Light from a street charger's lamp leaves sideways through a clear ring between a deck and a cap 93 mm above it, which has to keep out rain and take blows to IK10, at -25 to +40 °C. All outlines are offsets of one shape, which at 252 x 352 mm has ends of radius 176, sides of 588.5 and corners of 28.5: on the deck lies a sponge ring, 253 x 353 mm outside and 4.1 mm wide, round a dam of 243.8 x 343.8 mm, and under the cap one of 247 x 347 mm, 3.1 mm wide, round a spigot of 240 x 340 mm that reaches 9 mm down. Each sponge is to be squeezed from 3 to 2 mm, louvres inside fill 233 x 333 mm and carry the head's clamping force, and 1,500 rings are needed a year.

Blows decide the material: clear polycarbonate, 3 mm thick. I mould the ring in one piece in a polished tool, as a bent sheet would have a seam to seal.

It is 89 mm high, which is the 93 mm between deck and cap less 2 mm for each squeezed sponge. The louvres carry the clamping force, so the lens has only the sponges to press.

The foot is 252 x 352 mm outside and the top 247 x 347 mm, so that each end lands on its own sponge. This lean of 2.5 mm over the height is 1.6°, and it also lets the polished faces leave the mould unscratched. The wall leans with it and stays even.

The foot clears the dam by 1.1 mm and the top clears the spigot by 0.5 mm, so the ring drops into place without force.

CAD program (CadQuery, mm):

```python
"""Lens. z = 0 is its foot, 2 mm above the deck, on the squeezed sponge."""

from math import sqrt
import cadquery as cq

WIDTH = 375
DEPTH = 275
SIDE_R, CORNER_R, LEAST_CORNER_R = 600, 40, 10
WALL = 3  # of the large mouldings
GASKET_FITTED = 2
COLLAR_TOP = 1305
LENS_INSETS = (11.5, 14)
CAP_Z = 1398
LENS_H = CAP_Z - COLLAR_TOP - 2 * GASKET_FITTED


def plan(inset, z=0):
    """The pedestal's outline, set in by inset, at height z."""
    end, side, corner = WIDTH / 2 - inset, SIDE_R - inset, max(CORNER_R - inset, LEAST_CORNER_R)
    far = cq.Vector(DEPTH / 2 - SIDE_R, 0)  # centre of the side arc
    x = ((side - corner) ** 2 - (end - corner) ** 2 - far.x ** 2) / (-2 * far.x)
    centre = cq.Vector(x, sqrt((end - corner) ** 2 - x ** 2))
    a, b = far + (centre - far).normalized() * side, centre.normalized() * end
    points = [(a.x, -a.y), (a.x, a.y), (b.x, b.y), (-b.x, b.y), (-a.x, a.y), (-a.x, -a.y), (-b.x, -b.y), (b.x, -b.y)]
    outline = cq.Workplane("XY", origin=(0, 0, z)).moveTo(*points[0])
    for q, r in zip(points[1:] + points[:1], (side, corner, end, corner) * 2):
        outline = outline.radiusArc(q, -r)
    return outline.close().val()


def tiers(*levels):
    """A solid through the plan at each (inset, z)."""
    return cq.Workplane(obj=cq.Solid.makeLoft([plan(*level) for level in levels], True))


low, high = LENS_INSETS
lens = tiers((low, 0), (high, LENS_H)).cut(tiers((low + WALL, 0), (high + WALL, LENS_H)))

result = lens
```
